Cover the right-hand wheel of a nurse-styled robot with a lower body panel, outer radius 160 about the robot's upright axis. Bearings run from the front toward the right; heights are from the floor.

- It spans bearings 45 to 145.7, from 58 to 212 high. Ahead of the line 63 mm in front of the axis, an apron takes over above 178.
- In front it meets a panel recessed to radius 157.5, and the step should look soft.
- Base plate: top at 84, 4 mm thick, M4 screws from below at radius 145, bearings 67 and 135.
- The side panel above stands on its top edge, with inner radius 157. Its M4 screws enter radially at height 226, bearings 100 and 133, against seats at radius 154.
- A shelf edge at radius 136, height 206 to 209, can give backing.

The tyre reaches radius 155. People will kick this panel. Ten a year; it must come off for service.

The panel is a curved shell with fixings only on its hidden side, so I sinter it in PA12 and paint it. The wall is 3 mm, which leaves 2 mm to the tyre.

Two feet stand on the base plate, each with a threaded insert for its screw from below. A rib above each foot stiffens the wall against kicks. At the front edge the surface slopes in over 3 degrees of arc to the recessed panel, and the wall is thickened behind that slope so it does not run thin.

Along the top, a 2.5 mm tongue rises 6 mm behind the side panel with 0.3 mm play and keeps the two surfaces in line. Two lugs carry inserts for the side panel's screws. Below them, blocks reach inward to radius 136.6, so a push closes 0.6 mm and then lands on the shelf instead of bending the wall.

CAD program (CadQuery, mm):

```python
"""Right skirt."""

import math
import cadquery as cq

PINK_R = 160
WALL = 3
GAP = 0.3
HEM_Z = 58
SEAM_Z = 178
SILL_Z = 212  # the pink sides are parted here to fit the printer
KICK_HALF, KICK_DEPTH, KICK_BEVEL = 113, 2.5, 3  # recessed panel in the front of the lower skirt; its sides slope in over so many degrees
PANEL_Y = -63  # front faces of the side panels
TONGUE_T, TONGUE_H = 2.5, 6
JAMB_AT = 145.7
SIDE_LUGS_AT = (100, 133)
PANEL_LUG_R, PANEL_SCREWS_Z = 154, (226, 572)  # sunk screws behind the widest point
FOOT_R = 145
SIDE_FEET = (67, 135)
BASE_Z = 80
BASE_T = 4
BASE_TOP = BASE_Z + BASE_T
DECK_R = 136


def polar(r, bearing):
    return (r * math.sin(math.radians(bearing)), -r * math.cos(math.radians(bearing)))


def turned(body, angle):
    return body.rotate((0, 0, 0), (0, 0, 1), angle)


def block(x0, x1, y0, y1, z0, z1):
    return cq.Workplane("XY").box(x1 - x0, y1 - y0, z1 - z0, centered=False).translate((x0, y0, z0))


def arc_wall(r0, r1, a0, a1, z0, z1):
    """Part of a ring, between two bearings."""
    mid = (a0 + a1) / 2
    return (
        cq.Workplane("XY", origin=(0, 0, z0))
        .moveTo(*polar(r0, a0))
        .threePointArc(polar(r0, mid), polar(r0, a1))
        .lineTo(*polar(r1, a1))
        .threePointArc(polar(r1, mid), polar(r1, a0))
        .close()
        .extrude(z1 - z0)
    )


INNER_R = PINK_R - WALL
TONGUE_R = INNER_R - GAP
PANEL_AT = math.degrees(math.acos(-PANEL_Y / PINK_R))
KICK_AT = math.degrees(math.asin(KICK_HALF / PINK_R))
TONGUE_SPAN = (PANEL_AT + 5, SIDE_LUGS_AT[1])


def skirt(outer, a0, a1, top, feet):
    """A part of the lower skirt, with the ribbed feet that are screwed to the base plate from below."""
    inner = outer - WALL
    body = (
        arc_wall(inner, outer, a0, a1, HEM_Z, top)
        .faces("<Z")
        .edges(cq.selectors.RadiusNthSelector(-1))
        .fillet(2)
    )
    rib = (
        cq.Workplane("XZ")
        .polyline([(FOOT_R - 5, BASE_TOP + 12), (inner + 0.5, BASE_TOP + 12), (inner + 0.5, BASE_TOP + 80)])
        .close()
        .extrude(WALL / 2, both=True)
    )
    for a in feet:
        body = body.union(arc_wall(FOOT_R - 6, inner + 0.5, a - 3, a + 3, BASE_TOP, BASE_TOP + 13))
        body = body.union(turned(rib, a - 90))
    screws = (
        cq.Workplane("XY", origin=(0, 0, BASE_TOP))
        .pushPoints([polar(FOOT_R, a) for a in feet])
        .circle(5 / 2)
        .extrude(10)
    )
    return body.cut(screws)


def make_left_skirt():
    body = skirt(PINK_R, KICK_AT, JAMB_AT, SILL_Z, SIDE_FEET)
    body = body.cut(block(0, PINK_R, -PINK_R, PANEL_Y, SEAM_Z, SILL_Z))  # the apron stands here
    body = body.union(arc_wall(INNER_R - KICK_DEPTH, INNER_R + 0.5, KICK_AT, KICK_AT + KICK_BEVEL, HEM_Z, SEAM_Z))
    bevel = [polar(PINK_R - KICK_DEPTH, KICK_AT), polar(PINK_R + 0.2, KICK_AT + KICK_BEVEL), polar(PINK_R + 2, KICK_AT)]  # slopes in to the kick panel
    body = body.cut(cq.Workplane("XY", origin=(0, 0, HEM_Z)).polyline(bevel).close().extrude(SEAM_Z - HEM_Z))
    body = body.union(arc_wall(TONGUE_R - TONGUE_T, INNER_R + 1, *TONGUE_SPAN, SILL_Z - TONGUE_H, SILL_Z))  # tongue behind the side panel
    body = body.union(arc_wall(TONGUE_R - TONGUE_T, TONGUE_R, *TONGUE_SPAN, SILL_Z, SILL_Z + TONGUE_H))
    for a in SIDE_LUGS_AT:  # lugs for the side panel, which back on to the shelf
        body = body.union(turned(block(-7, 7, -INNER_R - 0.8, -DECK_R - 0.6, SILL_Z - 9, SILL_Z), a))
        body = body.union(turned(block(-7, 7, -PANEL_LUG_R, 12 - PANEL_LUG_R, SILL_Z, PANEL_SCREWS_Z[0] + 7), a))
    screw = cq.Workplane("XZ", origin=(0, -PANEL_LUG_R, PANEL_SCREWS_Z[0])).circle(5 / 2).extrude(-10)
    for a in SIDE_LUGS_AT:
        body = body.cut(turned(screw, a))
    return body


result = make_left_skirt().mirror("YZ")
```
